The valves, ejectors, filters and air receiver of a moving vacuum head should sit on one carrier, so that they can be piped on the bench. Datum: the carrier's middle, x across the head.

It rests on two slotted beams, 40 mm wide, at x = ±230, with slots for M8.

On top, all with M4 screws:
- four valves at x = -160, y = ±47.5 and ±142.5; two holes each, 45.5 apart in x and 13 toward -y
- two ejectors at (0, -47.5) and (0, 142.5); holes 60 apart in x
- two filters at (190, -37.5) and (190, 152.5); holes 66 apart in y
- a cable distributor at (100, -165); holes 184 apart in x

Below hangs an air receiver of 2.8 kg, with M6 threads in its feet at x = ±55, y = 15 and 185.

Everything weighs about 5 kg and is lifted at 3 m/s². 30 a year, light if possible.

Five kilograms lifted at 3 m/s² make about 64 N. In the middle of a 460 mm span that is 7.4 N m, and a plate 400 mm long and 6 mm thick sees 3 MPa. Strength would allow less, but the M4 screws need thread: 6 mm gives one and a half diameters in aluminium, so no nuts are needed below, where the receiver hangs.

The plate is 500 x 400 mm. It ends flush with the beams' outer sides and reaches past the outermost valves and the distributor. Four 9 mm holes at (±230, ±170) fix it to the slots.

The receiver's own feet are threaded, so its four holes are plain 6.6 mm and its screws go in from above.

6061-T6 keeps it light. It is laser-cut, then drilled and tapped in a jig for the 18 M4 holes.

CAD program (CadQuery, mm):

```python
"""Vacuum plate."""

import cadquery as cq


def row(pitch, count, middle=0):
    return [middle + (k - (count - 1) / 2) * pitch for k in range(count)]


def grid(dx, dy, x=0, y=0):
    return [(u, v) for u in row(dx, 2, x) for v in row(dy, 2, y)]


CLEAR = {4: 4.5, 5: 5.5, 6: 6.6, 8: 9, 10: 11, 12: 13.5, 16: 18}  # ISO 273, medium, but M16 is 0.5 wider
PROFILE = 40
BEAM_APART = 460
VACUUM_PLATE = (BEAM_APART + PROFILE, 400)
VACUUM_PLATE_T = 6
VACUUM_PLATE_HOLES = grid(BEAM_APART, 340)
VALVES, AIR_LINE = [(-160, y) for y in row(95, 4)], 10  # for each zone a blow-off and a suction valve
EJECTORS, FILTERS = ([(x, y + v) for _, y in VALVES[1::2]] for x, v in ((0, 0), (190, AIR_LINE)))
VALVE_HOLES, EJECTOR_HOLES, FILTER_HOLES = [(x, -13) for x in row(45.5, 2)], [(x, 0) for x in row(60, 2)], [(0, y) for y in row(66, 2)]
RECEIVER_Y = 100
RECEIVER_HOLES = grid(110, 170)
DISTRIBUTOR = (100, -165)
DISTRIBUTOR_HOLES = [(x, 0) for x in row(184, 2)]


def shifted(points, by):
    return [(x + by[0], y + by[1]) for x, y in points]


VACUUM_M4 = [p for spots, pattern in ((VALVES, VALVE_HOLES), (EJECTORS, EJECTOR_HOLES), (FILTERS, FILTER_HOLES), ([DISTRIBUTOR], DISTRIBUTOR_HOLES)) for spot in spots for p in shifted(pattern, spot)]

result = (
    cq.Workplane("XY")
    .box(*VACUUM_PLATE, VACUUM_PLATE_T, centered=(True, True, False))
    .edges("|Z")
    .fillet(10)
    .faces(">Z")
    .workplane(origin=(0, 0, 0))
    .pushPoints(VACUUM_PLATE_HOLES)
    .hole(CLEAR[8])
    .pushPoints(shifted(RECEIVER_HOLES, (0, RECEIVER_Y)))
    .hole(CLEAR[6])
    .pushPoints(VACUUM_M4)
    .hole(4)
)
```
